Seal a cast cover to the side of a robot's fork. Both faces are milled flat. They meet in a round-ended band about two centres 145 mm apart, from 54.5 to 65 mm radius. Six M4 screws pass through the band. Two are 60 mm either side of the middle, and the other four are 60 mm from the end centres, at 45° outward. Inside are a belt drive or cables, which the seal must not touch. Outside are splashes and weld dust, to IP54, at 5 to 45 °C, and some grease is about. It shouldn't show beyond the cover's edge. Each robot has two, so we need 600 a year.

The band is only 10.5 mm wide and has to hold the screws as well. That leaves little room for a groove and cord, so I use a flat gasket. Between two milled faces a thin sheet is enough: 0.5 mm NBR, squeezed by a fifth to 0.4 mm.

I set the outer edge at 63.5 mm radius, 1.5 mm inside the cover's rim, to hide it. Rubber keeps its volume, so at 0.4 mm the 9 mm band spreads 1.1 mm each way and stops at 64.6 mm. Half a millimetre inside the rim would be too little: that 10 mm band would spread to 12.5 mm, 1.25 mm each way, and show 0.75 mm beyond the rim. The inner edge is at 54.5 mm, level with the fork's recess. Squeezed, it bulges about 1 mm inward, well short of the belt and cables. Holes of 4.5 mm clear the M4 screws. They leave 3.25 mm of rubber on the inside and 1.25 mm on the outside, and the inner strip is the one that keeps the seal unbroken.

It is laser-cut from sheet, so it needs no die.

The part in CadQuery (millimetres):

```python
"""Cover gasket."""

import math
import cadquery as cq

FORE = 1045  # the band's front end centre, along the forearm from the robot's elbow axis; FORK_REAR is the rear one
THIN_GASKET = 0.5
CLEAR = {3: 3.4, 4: 4.5, 5: 5.5, 6: 6.6, 8: 9, 10: 11, 12: 13.5}


def polar(r, angle):
    return r * math.cos(math.radians(angle)), r * math.sin(math.radians(angle))


def corners(a, b):
    return [(a, b), (-a, b), (-a, -b), (a, -b)]


FORK_R = 65
FORK_REAR = 900
COVER_IN_R = 54
COVER_HALF = (FORE - FORK_REAR) / 2
COVER_AT = corners(COVER_HALF + polar(60, 45)[0], polar(60, 45)[1]) + [(0, 60), (0, -60)]


result = (
    cq.Workplane("XY")
    # Its outer edge lies 1.5 inside the cover's rim, so that the squeezed rubber doesn't show.
    .slot2D(2 * (COVER_HALF + FORK_R) - 3, 2 * FORK_R - 3)
    .moveTo(0, 0)
    .slot2D(2 * (COVER_HALF + COVER_IN_R) + 1, 2 * COVER_IN_R + 1)
    .pushPoints(COVER_AT)
    .circle(CLEAR[4] / 2)
    .extrude(THIN_GASKET)
)
```
